At the back of a detachable snow blower, a structure joins the impeller's casing to the robot that carries it. With x from the middle, y forward and z up from the ground, the robot's flat carrier plate ends at y 267. The eye of the robot's lift stands through that plate to y 270, within 20 mm of the middle and from z 102 to z 124. The casing's rear plate, 250 mm wide, starts at y 322, and a deck plate runs forward from y 267 over the gap and the casing, from z 297 up. Four coupling pins of 16 mm diameter sit at (±100, z 90) and (±100, z 200). The motor, 150 mm across and 49 mm long, is bolted to the casing's rear plate on the axis x 0, z 166, and must go in and out from behind. The blower weighs 35 kg, with its mass centre at y 465, and may hold 5 kg of snow at y 550. It works in slush and salt; 3,000 a year.

The blower's overhang gives (35 × 0.198 + 5 × 0.283) × 9.81 = 82 N m at the carrier. A flat plate on spacers would flex, while two side walls on edge hardly notice it: 82,000 / (2 × 4 × 235² / 6) = 1.1 MPa.

So the back and both sides are one U of 4 mm S235, laser-cut and folded twice, with 5 mm inside radii. That leaves no weld at the corners. It is welded to its neighbours and coated with them.

The U is 250 mm wide, to match the casing's plate, and 235 mm high, from z 62 to the deck. Its sides run forward to y 322, which leaves 2 mm between the motor's rear and the back wall.

A 154 mm hole in the back lets the motor through with 2 mm all round, so it can be changed in the welded housing. The lift's eye stands in the same hole, 3 mm behind the motor. Four 16.2 mm holes place the coupling pins for welding.

CAD program (FreeCAD, mm):

```python
"""Motor box. The module's coupling plate, folded forward round the work motor."""

import FreeCAD as App
import Part
from FreeCAD import Vector

SIDES = (-1, 1)
PIVOT_Y = 250
LUG_REACH = 12
LIFT_Y = PIVOT_Y + LUG_REACH
LIFT_T = 5
LIFT_Z = (62, 280)
COUPLING_X = 100
COUPLING_Z = (90, 200)
COUPLING_D = 16
AUGER_Z = 126
WORM_DISTANCE = 40
FAN_Z = AUGER_Z + WORM_DISTANCE
DRUM_Y = (325, 433)
DRUM_PLATE_X = 125
PLATE3 = 3
BOX_Y, BOX_T = LIFT_Y + LIFT_T, 4
WORK_MOTOR_D = 150
SEAT_Z, SEAT_T = 301, 4  # top and thickness of the plate that carries the chute


def rounded_block(x, back, front, r):
    """A block from -x to x and from back to front, with radius r on its upright back edges."""
    block = Part.makeBox(2 * x, front - back, SEAT_Z - SEAT_T - LIFT_Z[0], Vector(-x, back, LIFT_Z[0]))
    edges = [e for e in block.Edges if e.BoundBox.ZLength > 1 and abs(e.CenterOfMass.y - back) < 0.01]
    return block.makeFillet(r, edges)


def coupling_points():
    return [(s * COUPLING_X, z) for s in SIDES for z in COUPLING_Z]


front = DRUM_Y[0] - PLATE3
inside_r = BOX_T + 1
outside = rounded_block(DRUM_PLATE_X, BOX_Y, front, inside_r + BOX_T)
inside = rounded_block(DRUM_PLATE_X - BOX_T, BOX_Y + BOX_T, front, inside_r)
box = outside.cut(inside)

for (x, z), d in [((0, FAN_Z), WORK_MOTOR_D + 4), *((p, COUPLING_D + 0.2) for p in coupling_points())]:
    box = box.cut(Part.makeCylinder(d / 2, BOX_T, Vector(x, BOX_Y, z), Vector(0, 1, 0)))

result = box.removeSplitter()
Part.show(result)
```
